Behind the suction mouth of a pool robot, a yielding lip must close off part of the gap to the floor, so that the pump draws from the tiles ahead and not from behind. The mouth is 232 mm wide, with its rear edge 10 mm ahead of a row of three screw bosses at 0 and ±90 mm across; these are flush with the hull's flat underside, 23 mm above the floor, and take 4.2 mm screws with shouldered washers, 6.3 mm across and 2.2 mm long in the shank. It passes over drains, steps and grit in chlorinated water, 30,000 a year.

The section is the same along its whole length, so the lip is extruded in TPE, cut to 240 mm and drilled in a jig. That needs only a die, and 240 mm covers the mouth with 4 mm to spare at each end.

The section is an L. A flange 16 mm wide and 2.5 mm thick lies against the hull and ends 3.5 mm behind the mouth. The lip hangs from its rear edge to 12 mm below the hull, which about halves the gap and leaves 11 mm over the tiles, so it doesn't drag on a flat floor. It tapers from about 2.9 mm at the root to 1.4 mm at the tip, so it bends at a step and springs back.

Three 6.5 mm holes pass the washers' shanks. The flange is 0.3 mm thicker than the shanks are long: the screws pinch it lightly but can't crush it.

The model, in CadQuery:

```python
"""Scraper."""

import cadquery as cq

SCRAPER_L = 240
SCRAPER_SCREWS = (-90, 0, 90)
SCRAPER_HOLE = 6.5
SCRAPER = [(6.5, 0), (-9.5, 0), (-8.8, -12), (-7.4, -12), (-6.5, -2.5), (6.5, -2.5)]

# A soft lip behind the mouth, which draws the suction to the floor
scraper = (
    cq.Workplane("XZ")
    .polyline(SCRAPER)
    .close()
    .extrude(SCRAPER_L / 2, both=True)
    .faces(">Z")
    .workplane(origin=(0, 0, 0))
    .pushPoints([(0, y) for y in SCRAPER_SCREWS])
    .hole(SCRAPER_HOLE)
)

result = scraper
```
